Last reduction shaft of a spur gearbox. All teeth are module 0.7, 20 degrees; axial positions in mm from the inner plate's inside face.

- Bearings: 5 mm bore, 4 wide, at −3 to 1 and 19 to 23.
- Input: a 39-tooth wheel with a 7.00 bore, 4 wide, is pressed on at 2.7 to 6.7.
- Output: the shaft drives a 39-tooth gear whose teeth lie at 8.2 to 12.2, 19.6 away. The ratio is 17:39.
- The shaft before this one, also 19.6 away, carries a wheel of 28.7 diameter at 13.7 to 17.7.

Torque is 0.25 Nm running and 1.6 Nm when the drive stalls, for about a second. Speed 460 rpm, greased, no seal. 6,000 a year.

At stall the pinion's teeth carry 1.6 / 0.00595 = 270 N. Over the 4 mm that mesh, that bends them with 270 / (4 × 0.7 × 0.30) = 320 MPa, so I use 16MnCr5 with hardened teeth. A separate 17-tooth pinion would need its own joint for 1.6 Nm, so pinion and shaft are one piece, turned and then hobbed. The shaft is thinner than the tooth roots on both sides, so the hob runs out freely.

The teeth span 6.7 to 12.7 mm. They cover the mating gear and end 1 mm before the neighbouring wheel, which would otherwise hit them. Beyond them the shaft drops to 6.2 mm and clears that wheel by 2.1 mm.

The wheel's seat is 7.03 mm, a press fit of 0.03 mm, and the pinion's end face is its stop. The 5 mm journals have 0.3 mm lead-ins for the bearings, and the 6.2 mm shoulders stop 0.1 mm short of them.

CAD program (CadQuery, mm):

```python
"""Pinion shaft D."""

from math import acos, cos, degrees, pi, radians, sin, tan
import cadquery as cq

heavy_bearing = (5, 13, 4, 15, 1)  # F695, 430 N: 215 N on the fourth, 260 N on the output shaft's inner end
module = 0.7
pinion_teeth = 17
backlash = 0.08
post_length = 20
gear_seat = 7
wheel = 2.7
low, high = 6.7, 12.7


def toward(length, angle):
    return length * cos(radians(angle)), length * sin(radians(angle))


def toothed(z, teeth):
    """A spur gear's outline, 20 degree involute, with a tooth on +X."""
    r = module * teeth / 2
    base, root, tip = r * cos(radians(20)), r - 1.25 * module, r + module
    middle = (base + tip) / 2

    def half(radius):
        pressure = acos(min(base / radius, 1))
        return degrees((pi * module / 2 - backlash) / 2 / r + tan(radians(20)) - radians(20) - tan(pressure) + pressure)

    sketch = cq.Workplane("XY", origin=(0, 0, z)).moveTo(*toward(root, -half(root)))
    for a in (360 * k / teeth for k in range(teeth)):
        sketch = (
            sketch.lineTo(*toward(base, a - half(base)))
            .threePointArc(toward(middle, a - half(middle)), toward(tip, a - half(tip)))
            .threePointArc(toward(tip, a), toward(tip, a + half(tip)))
            .threePointArc(toward(middle, a + half(middle)), toward(base, a + half(base)))
            .lineTo(*toward(root, a + half(root)))
            .threePointArc(toward(root, a + 180 / teeth), toward(root, a + 360 / teeth - half(root)))
        )
    return sketch.close()


bore, _, width, _, flange = heavy_bearing
first, last = flange + 0.1, post_length - flange - 0.1

# (radius, from, to) along the shaft, counted from the motor
steps = [
    (bore / 2, flange - width, first),
    (3.1, first, wheel),
    (gear_seat / 2 + 0.015, wheel, low),
    (3.1, high, last),
    (bore / 2, last, post_length - flange + width),
]

shaft = toothed(low, pinion_teeth).extrude(high - low)
for r, start, end in steps:
    shaft = shaft.union(cq.Workplane("XY", origin=(0, 0, start)).circle(r).extrude(end - start))

# a lead-in at both ends
shaft = shaft.faces("<Z or >Z").edges().chamfer(0.3)

result = shaft
```
